- Bottom plate of a welded grinding column that turns on a reducer.
- Datum: the turning axis and the reducer's output face, z = 0, facing up.
- Output: 160 mm disc that must centre the column, eight M12 threads on a 130 circle, cables rising through its middle.
- A lip seal on the reducer's fixed part runs against the plate's underside at z = −4, out to 244 mm diameter.
- Column walls, 12 mm steel, stand on top; their outline is 300 x 250.
- Load: 460 N pressed on a belt 582 mm up and 205 mm off the axis, so 268 N m of tilt and 94 N m of turning. The drive can peak at 2,450 N m.
- Water may get into the column and must not reach the seal.
- One per machine, 60 a year.

The plate matches the column's outline, 300 x 250 mm. The shorter side just holds the seal's 244 mm track. It is 20 mm steel, cut by laser from 22 mm plate and welded to the walls. The underside is then milled flat and smooth to 20 mm, because the seal runs on it and welding warps the plate.

A 160 mm recess, 4 mm deep, is milled underneath to centre the column on the output disc. That leaves 16 mm under the screw heads. Eight M12 screws at about 35 kN each hold 8 x 35,000 x 0.15 x 0.065 = 2,730 N m by friction, more than the drive's 2,450 N m peak, so no dowels are needed.

A 70 mm hole in the middle passes the cables. Four 9 mm drain holes sit near the inner corners, 146 mm from the axis. The seal's track ends at 122 mm, so water from them drips outside it. But without a rim round the cable hole, water on the flat floor also runs into it, onto the output disc, and can seep behind the seal. So a steel ring of 70 mm bore, 80 mm outside and 15 mm high is welded watertight round the hole on top, before the underside is milled; it clears the screw heads by 16 mm. The eight screw holes open on the same wet floor, inside the seal's track, so each head gets a bead of sealant round it once it is tight. Drops that run down the cables can still land on the disc, so a bead also closes the seam between disc and plate at the foot of the cable hole.

The part in build123d (millimetres):

```python
"""Column foot, at its height in the machine: z = 0 is the shop's floor, and the reducer's output face lies at z = 932."""

from build123d import *

HERE = [Location()]


def ring(pcd, count, z=0, start=0):
    return [Rot(0, 0, start + k * 360 / count) * Pos(pcd / 2, 0, z) for k in range(count)]


def spots(xs, ys, z=0):
    return [Pos(x, y, z) for x in xs for y in ys]


def both(v):
    return -v, v


def on(frames, places):
    return [f * p for f in (frames if isinstance(frames, list) else [frames]) for p in places]


def lifted(places, dz):
    return [p * Pos(0, 0, dz) for p in places]


CLEAR = {3: 3.4, 4: 4.5, 5: 5.5, 6: 6.6, 8: 9, 10: 11, 12: 13.5, 16: 17.5}
J1 = dict(od=250, pcd=230, n=8, screw=10, flange=15, spigot=205, depth=25, neck=200, out=48, face=160, opcd=130, on=8, oscrew=12, bore=60, input=86, floor=62, seal=(55, 70, 8))
PILOT = 4
CASE_H = 84
CABLE_BORE = J1["seal"][1]
PEDESTAL_SEAT = 800
INDEX_IN_TOWER = Pos(0, 0, PEDESTAL_SEAT + CASE_H) * Rot(0, 0, 90)
COLUMN_W = 300
COLUMN_D = 250
COLUMN_FOOT_T = 20
COLUMN_FOOT = PEDESTAL_SEAT + CASE_H + J1["out"] - PILOT
COLUMN_DRAINS = spots(both(115), both(90), COLUMN_FOOT + COLUMN_FOOT_T)
CUT = Mode.SUBTRACT


def block(x0, x1, y0, y1, z0, z1, places=HERE, mode=Mode.ADD, r=0):
    """A block between those faces; r rounds its edges along z."""
    solid = Solid.make_box(x1 - x0, y1 - y0, z1 - z0, Plane((x0, y0, z0)))
    with Locations(*places):
        add(solid.fillet(r, solid.edges().filter_by(Axis.Z)) if r else solid, mode=mode)


def slab(w, h, z0, z1, places=HERE, mode=Mode.ADD, r=0):
    block(-w / 2, w / 2, -h / 2, h / 2, z0, z1, places, mode, r)


def rod(d, z0, z1, places=HERE, mode=Mode.ADD):
    with Locations(*lifted(places, (z0 + z1) / 2)):
        Cylinder(d / 2, z1 - z0, mode=mode)


def drill(d, depth, places, under=0):
    """Holes that start so far under their places."""
    rod(d, -under - depth, -under, places, CUT)


def output_screws(unit, grip):
    return ring(unit["opcd"], unit["on"], unit["out"] + grip, 180 / unit["on"])


def output_seat(unit, grip, at=Location()):
    """The pilot and screw holes of a link that sits on a reducer's output; at is the reducer's place."""
    rod(unit["face"], unit["out"] - PILOT, unit["out"], [at], CUT)
    drill(CLEAR[unit["oscrew"]], grip, on(at, output_screws(unit, grip)))


COLUMN_FLOOR = COLUMN_FOOT + COLUMN_FOOT_T
CABLE_RIM_D, CABLE_RIM_H = 80, 15  # a welded ring that keeps the floor's water out of the cable hole

with BuildPart() as foot:
    slab(COLUMN_W, COLUMN_D, COLUMN_FOOT, COLUMN_FLOOR)
    rod(CABLE_RIM_D, COLUMN_FLOOR, COLUMN_FLOOR + CABLE_RIM_H)
    output_seat(J1, COLUMN_FOOT_T - PILOT, INDEX_IN_TOWER)  # sealant goes round the tight heads and the seam in the cable hole
    rod(CABLE_BORE, COLUMN_FOOT, COLUMN_FLOOR + CABLE_RIM_H, mode=CUT)
    drill(CLEAR[8], COLUMN_FOOT_T, COLUMN_DRAINS)

result = foot.part
```
